Inside an artificial knee, a short link drives an air piston from a crank pin on the upper half, pushing and pulling with up to 600 N. Its lower 4 mm pin goes through a piston-rod eye 6 wide and R5; its upper pin, 53.6 mm away, goes through a tongue 5.6 wide, or 6 over its bush, and the pins turn in those eyes, not in the link. With the knee straight, a hub of radius 6.5 has its axis 42.2 up from the lower pin and 3.3 to the front of the line between the pins, and it comes nearest when the knee is pressed one degree further; the link also works through a window 14.8 wide round the lower fork, which narrows to 13 beside the hub, where the upper fork passes. Volume is 800 a year, and sweat can reach it.

A straight link would run into the hub, since the line between the pins passes only 3.3 from its axis. So the link bows to the rear and is hollowed to the hub's round with 0.4 of clearance, measured at one degree past straight, where they come closest.

Each end is a fork with a slot of 6.2 for the 6 mm eyes. The lower fork is 14 wide, 0.4 clear of the window on each side; the upper is 12, 0.5 clear on each side where the window narrows to 13, and the neck between them 10.

The pins are pressed into holes of 3.99. After the chamfers each fork arm holds at least 2.2 mm of pin, so 600 / (2 × 2.2 × 4) is 34 MPa, which 7075-T6 bears easily. Outline, pin holes and both slots are milled in one set-up, which keeps the two pins parallel. Anodising protects it from sweat.

CAD program (CadQuery, mm):

```python
"""Clevis link."""

import math
import cadquery as cq

A = (-16, 105)  # lower front
B = (-1, 174)  # upper front
D = (15, 105)  # lower rear
F = (0, 124.3)  # rod pin
HEAD_LEAN = 3  # degrees by which the top of the head, the knee's upper half, falls to the rear
HEAD_C = (18.5, -10)  # upper rear pivot, from B along and square to the head's top
HEAD_E = (26.3, -1)  # crank pin of the clevis link, likewise
OVERRUN = 1  # degrees that the knee can be pressed past straight
EYE_W = 6
EYE_R = 5
PIN_HOLE = 3.99  # 0.004 to 0.022 tight on a dowel of 4 m6, which the ears bear without yielding
PIN_LEAD = 0.3
TOP_HUB_R = 6.5
FORK_W, UPPER_FORK_W, NECK_W, FORK_PLAY = 14, 12, 10, 0.2
NECK_LOW, NECK_HIGH, LOWER_SLOT, SLOT_SLOPE, UPPER_SLOT = 12, 32, 7.5, 40, 37
CLEVIS_FRONT, CLEVIS_HEEL, CLEVIS_BACK = (0.3, 7.6, 6), (7.4, 11.4, 9), (9.9, 46, 10)


def turn(p, angle):
    c, s = math.cos(math.radians(angle)), math.sin(math.radians(angle))
    return p[0] * c - p[1] * s, p[0] * s + p[1] * c


def plus(p, q):
    return p[0] + q[0], p[1] + q[1]


def minus(p, q):
    return p[0] - q[0], p[1] - q[1]


def heading(p):
    return math.degrees(math.atan2(p[1], p[0]))


def on_head(p):
    return plus(B, turn(p, -HEAD_LEAN))


C, E = on_head(HEAD_C), on_head(HEAD_E)
CLEVIS_L, CLEVIS_LEAN = math.dist(E, F), 90 - heading(minus(E, F))


def linkage(flexion):
    """At this flexion: how far the side links lean back, the rear link leans forward and the clevis link rises, and the piston's travel."""
    front, rear = math.dist(A, B), math.dist(C, D)
    base = minus(minus(D, A), turn(minus(C, B), -flexion))
    span = math.hypot(*base)
    angle = heading(base) + math.degrees(math.acos((front ** 2 + span ** 2 - rear ** 2) / (2 * front * span)))
    b = plus(A, turn((front, 0), angle))
    c, e = (plus(b, turn(minus(p, B), -flexion)) for p in (C, E))
    rise = math.degrees(math.asin((e[0] - F[0]) / CLEVIS_L))
    return (heading(minus(B, A)) - angle, heading(minus(c, D)) - heading(minus(C, D)), CLEVIS_LEAN - rise,
            F[1] - e[1] + CLEVIS_L * math.cos(math.radians(rise)))


def about(centre, radius):
    """A place in an outline where it wraps round this centre; a negative radius is hollow."""
    return (*centre, 0, radius)


def outline(*places):
    """A closed (y, z) wire through places listed anticlockwise: corners (u, v), rounded corners (u, v, radius) and about(...)."""
    places = [(*p, 0, 0)[:4] for p in places]
    runs = []
    for p, q in zip(places, places[1:] + places[:1]):
        way = heading(minus(q, p)) - math.degrees(math.asin((q[3] - p[3]) / math.dist(p[:2], q[:2])))
        runs.append([plus(p, turn((0, -p[3]), way)), plus(q, turn((0, -q[3]), way)), way])
    for p, before, after in zip(places, runs[-1:] + runs, runs):
        back = p[2] * abs(math.tan(math.radians(after[2] - before[2]) / 2))
        before[1], after[0] = minus(before[1], turn((back, 0), before[2])), plus(after[0], turn((back, 0), after[2]))
    wire = cq.Workplane("YZ").moveTo(*runs[0][0])
    for run, after in zip(runs, runs[1:] + runs):
        if math.dist(run[0], run[1]) > 1e-6:
            wire = wire.lineTo(*run[1])
        if math.dist(run[1], after[0]) > 1e-6:
            wire = wire.tangentArcPoint(after[0], relative=False)
    return wire.close()


def through(d, half, lead):
    """A bore along x between two faces at +-half, chamfered at both."""
    r = d / 2
    return (
        cq.Workplane("XY")
        .polyline([(-half, 0), (half, 0), (half, r + lead), (half - lead, r), (lead - half, r), (-half, r + lead)])
        .close()
        .revolve(360, (0, 0), (1, 0))
    )


# it is hollow round the rear link's hub, which comes nearest when the knee is pressed past straight
_, forward, rise, travel = linkage(-OVERRUN)
hub = turn(minus(plus(D, turn(minus(C, D), forward)), (F[0], F[1] - travel)), CLEVIS_LEAN - rise)
lower, upper, neck, far = FORK_W / 2, UPPER_FORK_W / 2, NECK_W / 2, 2 * EYE_R

profile = outline(about((0, 0), EYE_R), CLEVIS_HEEL, CLEVIS_BACK, about((0, CLEVIS_L), EYE_R), about(hub, -TOP_HUB_R - 0.4), CLEVIS_FRONT)
right = [(lower, -far), (lower, NECK_LOW - lower + neck), (neck, NECK_LOW), (neck, NECK_HIGH), (upper, NECK_HIGH + upper - neck), (upper, CLEVIS_L + far)]
widths = (
    cq.Workplane("XZ")
    .polyline(right + [(-x, z) for x, z in right[::-1]])
    .close()
    .extrude(2 * far, both=True)
)
slot = cq.Workplane("XY").box(EYE_W + FORK_PLAY, 3 * far, 3 * far, centered=(True, True, False))

link = (
    profile.extrude(FORK_W / 2, both=True)
    .intersect(widths)
    .cut(slot.rotate((0, 0, 0), (1, 0, 0), 180 - SLOT_SLOPE).translate((0, 0, LOWER_SLOT)))
    .cut(slot.translate((0, 0, UPPER_SLOT)))
)
for z, half in ((0, lower), (CLEVIS_L, upper)):
    link = link.cut(through(PIN_HOLE, half, PIN_LEAD).translate((0, 0, z)))

result = link
```
